- Holds the fixed half of an angle encoder above the circuit board in a robot joint. All positions are from the joint's axis.
- Encoder: Ø48, 23 g, two M2 screws on a 41 mm circle at 90° and 270°.
- A Ø25 tube turns through the middle and must not be touched.
- Support: three M3 pillars at radius 49, at 45°, 165° and 285°, ending 15 mm above the board.
- Plugs on the board stand up to 22 mm high and are pulled straight up: seven at radius 50 (0°, 26°, 200°, 246°, 267°, 307°, 333°), one of 8 × 21 mm at radius 31, 105°, and a small one at radius 38, 143°.
- Dry inside the joint; no load but the encoder's weight.
- 1,800 a year.

The tallest plugs rise 7 mm past the level of this plate, so a full disc would block them. I make it a spider: a 49 mm disc over the encoder, which hangs from it, and three arms, 7 mm wide, out to the pillars. The arms pass between the plugs, and the disc's edge clears the inner plug by 2.5 mm, so every plug comes out with the encoder left in place.

With 23 g to carry, 2 mm of 5052 sheet is plenty. The part is flat, with nothing to bend or tap, so laser cutting makes it whole and needs no tool.

The middle hole is 27 mm, 1 mm clear of the turning tube all round. Pillar holes are 3.4 mm, which leaves 1.8 mm of arm on each side, and the encoder's are 2.4 mm. The corners where arms meet disc are rounded to 2 mm.

CAD program (CadQuery, mm):

```python
"""Main encoder plate."""

import math
import cadquery as cq

CLEARANCE = {2: 2.4, 2.5: 2.9, 3: 3.4, 4: 4.5, 5: 5.5, 6: 6.6, 10: 11}


class Sizes:
    """A set of named sizes."""

    def __init__(self, tube, pillar, pillar_circle, encoder, encoder_circle):
        self.tube = tube
        self.pillar = pillar
        self.pillar_circle = pillar_circle
        self.encoder = encoder
        self.encoder_circle = encoder_circle


MAIN = Sizes(tube=(25, 22), pillar=3, pillar_circle=98, encoder=(48, 10), encoder_circle=41)
ENCODER_PLATE = 2
ENCODER_ARM = 7
SMALL_SCREW = 2
PILLAR_START = 45


def around(circle, count, start=0):
    """Places on a bolt circle."""
    angles = [math.radians(start + 360 * i / count) for i in range(count)]
    return [(circle / 2 * math.cos(a), circle / 2 * math.sin(a)) for a in angles]


def pillar_places(k):
    return around(k.pillar_circle, 3, PILLAR_START)


def encoder_screws(k):
    return around(k.encoder_circle, 2, 90)


k = MAIN

rim = k.encoder[0] / 2 + 0.5
plate = cq.Workplane("XY").circle(rim).extrude(ENCODER_PLATE)
arm = (
    cq.Workplane("XY")
    .center(k.pillar_circle / 4, 0)
    .slot2D(k.pillar_circle / 2 + ENCODER_ARM, ENCODER_ARM)
    .extrude(ENCODER_PLATE)
)
for i in range(3):
    plate = plate.union(arm.rotate((0, 0, 0), (0, 0, 1), PILLAR_START + 120 * i))

# Round the corners where the arms meet the rim
plate = (
    plate.edges("|Z")
    .filter(lambda e: abs(math.hypot(e.Center().x, e.Center().y) - rim) < 0.01 and abs(e.Center().y) > 0.1)
    .fillet(2)
)

result = (
    plate.faces(">Z")
    .workplane(origin=(0, 0, 0))
    .hole(k.tube[0] + 2)
    .pushPoints(pillar_places(k))
    .hole(CLEARANCE[k.pillar])
    .faces(">Z")
    .workplane(origin=(0, 0, 0))
    .pushPoints(encoder_screws(k))
    .hole(CLEARANCE[SMALL_SCREW])
)
```
